Think of a small toothed wheel that drags steel strap tight: that is this part. The strap is 16 mm wide and 0.40 to 0.63 mm thick, hard, and sometimes waxed.

The wheel sits on a 16 mm shaft with two opposite keys, 5 mm wide and 16 long, whose tops are 10 mm from the axis. The shaft turns it with up to 73 N m. The strap is pressed against it with about 11 kN. Below it is a hardened gripper with sharp crests, 14.2 mm from the axis; with no strap in the tool, 0.10 to 0.25 mm must stay open between them.

The neighbouring bearings leave 19.1 mm along the shaft. A 2 mm felt ring goes on each side of the wheel and should be lightly squeezed. Scale and grit are normal. Yearly need: 1,200.

The gap to the gripper fixes the outside: 28 mm across leaves 0.2 mm. At that radius 73 N m pulls with 73 / 0.014 = 5.2 kN.

The teeth have to bite into hard strap, so they come to sharp edges. There are 52 of them, about 1.1 mm deep. Tool steel O1 at 58 HRC keeps the edges.

Shallow teeth leave metal where it is scarce. The keyways reach 10.3 mm from the axis, and from their corners to the tooth roots 2.3 mm remains. Were these corners dead sharp, the wheel could crack there in hardening or under the keys' load. So they have a radius of 0.2 mm, which clears the keys, as their tops end 0.3 mm short of the keyway's floor.

The wheel is 16 mm wide, as wide as the strap, which leaves each felt ring about 1.5 mm and so squeezes it. It is turned, the two keyways are cut right through, then it is toothed and hardened, and the bore is ground to 16.02 mm.

The model, in FreeCAD:

```python
"""Feed wheel."""

import FreeCAD as App
import Part
from FreeCAD import Vector
from math import atan, cos, degrees, pi, radians, sin, sqrt, tan

WHEEL_TEETH = 52
WHEEL_MODULE = 0.5
WHEEL_Y = (-12.5, 3.5)
SHAFT_D = 16
KEY = 5


def turned(point, angle):
    c, s = cos(radians(angle)), sin(radians(angle))
    return Vector(point[0] * c - point[1] * s, point[0] * s + point[1] * c, 0)


KEYWAY_TO = SHAFT_D / 2 + 2.3
HUB_BORE, KEYWAY = SHAFT_D + 0.02, KEY + 0.06
KEYWAY_R = 0.2  # in the corners of the keyways' floors, against cracks; clears the keys


def keyed_bore(length):
    keyway = Part.makeBox(2 * KEYWAY_TO, KEYWAY, length, Vector(-KEYWAY_TO, -KEYWAY / 2, 0))
    upright = [e for e in keyway.Edges if abs(e.tangentAt(e.FirstParameter).z) > 0.9]
    keyway = keyway.makeFillet(KEYWAY_R, upright)
    return Part.makeCylinder(HUB_BORE / 2, length).fuse(keyway).removeSplitter()


def gear(module, teeth, pressure, backlash, helix=0.0, addendum=1.0, shift=0.0):
    """Section of an involute gear, with a tooth on the x axis; shift: how far the cutter is drawn back."""
    r, alpha = module * teeth / 2 / cos(radians(helix)), radians(pressure)
    base, root, tip = r * cos(alpha), r - 1.25 * module + shift, r + addendum * module

    def flank(radius, way):
        roll = sqrt(max(radius / base, 1) ** 2 - 1)
        return turned((radius, 0), way * degrees(pi / 2 / teeth + (shift * tan(alpha) - backlash / 2) / r + tan(alpha) - alpha - roll + atan(roll)))

    tooth = [flank(radius, way) for way in (-1, 1) for radius in (root, (root + tip) / 2, tip)[::-way]]
    points = [[turned(p, 360 * k / teeth) for p in tooth] for k in range(teeth)]
    edges = []
    for k in range(teeth):
        a, b, c, d, e, f = points[k]
        edges += [
            Part.LineSegment(points[k - 1][-1], a).toShape(),
            Part.Arc(a, b, c).toShape(),
            Part.LineSegment(c, d).toShape(),
            Part.Arc(d, e, f).toShape(),
        ]
    return Part.Face(Part.Wire(edges))


WHEEL_PRESSURE, WHEEL_SHIFT, WHEEL_THINNING = 25, 1, 0.16  # shifted and thinned until the teeth come to sharp edges, which bite the strap

width = WHEEL_Y[1] - WHEEL_Y[0]
wheel = (
    gear(WHEEL_MODULE, WHEEL_TEETH, WHEEL_PRESSURE, WHEEL_THINNING, addendum=1 + WHEEL_SHIFT, shift=WHEEL_SHIFT * WHEEL_MODULE)
    .extrude(Vector(0, 0, width))
    .cut(keyed_bore(width))
)

result = wheel
Part.show(result)
```
